- Holds a folded rotor arm of a spray drone during road transport. The arm is pushed in and pulled out by hand.
- Datum: the arm tube's axis, at the middle of the clip. The tube is 40 mm across.
- A rubber liner, 2.5 mm thick and 12 mm wide, lies between tube and clip and wraps 216° of the tube. It opens outward, away from the aircraft.
- The clip stands on a flat 3 mm frame plate, 80.3 mm from the datum measured square to the tube. The plate is tilted 16.9° to the tube and comes nearer toward the arm's pivot.
- The plate has two 4.5 mm holes, 42 and 55 mm inboard of the datum.
- Load from road jolts: about 120 N at the tube.
- Sun, water and farm chemicals.
- Needed: 2,000 a year.

This is a hook that has to give a little each time the arm goes in, so I mould it in glass-filled nylon. The jaw has a radius of 22.5 mm for the liner and follows it through 216°. With the liner in, the mouth is 38 mm wide for a 40 mm tube. That 2 mm makes the arm snap in and stay.

The body is 14 mm deep, just over the liner's width. A solid hook would sink and warp in the mould, so it is cored from one side to a 3 mm web with a rim around it. From the jaw the arm of the hook curves inboard to the foot.

The foot is cut at 16.9° to lie flat on the plate, with a 4.5 mm sole under the screws. Its two holes run almost across the direction in which the mould opens. Drilling them afterwards is simpler than a slide in the mould.

CAD program (build123d, mm):

```python
"""Right arm clip.

The origin lies on the tube's axis at the clip's cored face, 7 mm farther from the arm's pivot than the brief's datum.
x points outward, y toward the frame plate, z along the tube toward the pivot.
"""

from collections import namedtuple
from functools import cache
from math import atan2, cos, degrees, radians, sin
from build123d import *

DRAFT = 1
CLEAR = {3: 3.4, 4: 4.5, 5: 5.5, 6: 6.6}
UP = Vector(0, 0, 1)
EAST = Vector(1, 0, 0)
ARM_Z = 565
SIDE_PIVOT, SIDE_SWEEP, SIDE_LENGTH, SIDE_FOLD, SIDE_ROLL = (212, 211, ARM_Z), 22, 795, 105, 17.5
END_PIVOT, END_RISE, END_LENGTH, END_FOLD = (0, 400, 579), 9, 500, {-1: 96, 1: 109}
TUBE_D = 40
FRAME_H, PLATE_T = 60, 3
FLOOR_Z = ARM_Z - FRAME_H / 2
UNDER_Z = FLOOR_Z - PLATE_T
CLIP_AT, CLIP_T, CLIP_WALL, CLIP_SOLE, CLIP_SCREWS, CLIP_SCREW_Z = 378, 14, 3, 4.5, (-55, -42), 7
LINER_T = 2.5
LINER_WRAP = 216
Arm = namedtuple("Arm", "name sx sy frame hinge pod length fold spin blades")


def arm(name, sx, sy, spin, heading):
    """One arm. spin: 1 anticlockwise from above. heading: where its blades point, from +x."""
    if sx:
        (x, y, z), length, fold, roll = SIDE_PIVOT, SIDE_LENGTH, SIDE_FOLD, -sx * sy * (90 - sy * SIDE_ROLL)
        yaw, rise = degrees(atan2(sy * sin(radians(SIDE_SWEEP)), sx * cos(radians(SIDE_SWEEP)))), 0
    else:
        (x, y, z), length, fold, roll, yaw, rise = END_PIVOT, END_LENGTH, END_FOLD[sy], 0, 90 * sy, END_RISE
    frame = Pos(sx * x, sy * y, z) * Rot(Z=yaw) * Rot(Y=-rise)
    return Arm(name, sx, sy, frame, frame * Rot(X=roll), frame * Pos(X=length), length, fold, spin, heading - yaw)


ARMS = [arm("left front", 1, -1, -1, 80), arm("left rear", 1, 1, 1, -62), arm("right rear", -1, 1, 1, 20), arm("right front", -1, -1, -1, 80),
        arm("nose", 0, -1, 1, 14), arm("tail", 0, 1, -1, 0)]


def spot(place, *at):
    return (place * Pos(Vector(*at))).position


def way(place, *along):
    return spot(place, *along) - place.position


def circle_of(d, count, start=45):
    return [(d / 2 * cos(radians(start + 360 * k / count)), d / 2 * sin(radians(start + 360 * k / count))) for k in range(count)]


def clip_place(a):
    """The clip that takes this arm when it is folded."""
    folded = a.hinge * Rot(Y=a.fold)
    along = way(folded, EAST)
    return Plane(spot(folded, CLIP_AT + CLIP_T / 2, 0, 0), x_dir=along.cross(UP * a.sy), z_dir=-along).location


CLIP_FOOT = Plane(clip_place(ARMS[2]).inverse() * Pos(0, 0, UNDER_Z))
Bore = namedtuple("Bore", "at along d depth tap thread blind reamed sink", defaults=[0, 0, False, False, 0])


def plain(at, along, d, depth):
    return Bore(Vector(at), Vector(along), d, depth)


def clip_holes(hand):
    n = CLIP_FOOT.z_dir
    y = (CLIP_FOOT.origin.dot(n) - CLIP_SCREW_Z * n.Z) / n.Y
    return [plain((hand * x, y, CLIP_SCREW_Z), -n, CLEAR[4], CLIP_SOLE) for x in CLIP_SCREWS]


def outline(points, plane=Plane.XY, r=0):
    turn = sum(a[0] * b[1] - a[1] * b[0] for a, b in zip(points, [*points[1:], points[0]]))
    with BuildSketch(plane) as sketch:
        Polygon(*(points if turn > 0 else points[::-1]), align=None)
        if r:
            fillet(sketch.vertices(), r)
    return sketch.sketch


def rod(at, along, d, length):
    return Solid.make_cylinder(d / 2, length, Plane(Vector(at), z_dir=along))


def drilled(holes):
    """What drills and taps take away; threads stand at their major diameter."""
    cuts = []
    for h in holes:
        cuts.append(rod(h.at, h.along, h.tap or h.d, h.thread or h.depth))
        if h.blind and h.tap:
            cuts.append(rod(h.at + h.along * h.thread, h.along, h.d, h.depth - h.thread))
        if h.blind:
            cuts.append(Solid.make_cone(h.d / 2, 0, 0.3 * h.d, Plane(h.at + h.along * h.depth, z_dir=h.along)))
        if h.sink:
            cuts.append(Solid.make_cone(h.sink / 2, 0, h.sink / 2, Plane(h.at, z_dir=h.along)))
    return cuts


JAW_R = TUBE_D / 2 + LINER_T
CLIP_POCKET = [(-62.5, 90), (-59.5, 42), (-49, 1), (-39, -15.5), (-25, -23), (-6, -24.5), (-18, -18), (-25.5, -5.5),
               (-25.5, 5.5), (-18, 18), (-7, 24), (-22, 29), (-29.5, 42), (-35, 90)]


def clip_pocket():
    with BuildPart() as pocket:
        extrude(outline(CLIP_POCKET, r=0.8), CLIP_T - CLIP_WALL, taper=DRAFT)
        split(bisect_by=CLIP_FOOT.offset(-CLIP_SOLE), keep=Keep.BOTTOM)
    return pocket.part


@cache
def clip_moulding():
    x, y = circle_of(2 * JAW_R, 1, 180 - LINER_WRAP / 2)[0]
    with BuildPart() as clip:
        with BuildSketch():
            with BuildLine():
                ThreePointArc((x, -y), (-JAW_R, 0), (x, y))
                Polyline((x, y), (12, 24.5), (10, 27), (-6, 26.5))
                RadiusArc((-6, 26.5), (-27, 46), 22)
                Polyline((-27, 46), (-32, 92), (-66, 92))
                RadiusArc((-66, 92), (-52, 0), -330)
                RadiusArc((-52, 0), (-14, -27), -42)
                Polyline((-14, -27), (10, -27), (12, -24.5), (x, -y))
            make_face()
        extrude(amount=CLIP_T, taper=DRAFT / 2)
        split(bisect_by=CLIP_FOOT, keep=Keep.BOTTOM)
        add(clip_pocket(), mode=Mode.SUBTRACT)
    return clip.part


with BuildPart() as clip:
    add(clip_moulding())
    add(drilled(clip_holes(1)), mode=Mode.SUBTRACT)

result = clip.part
```
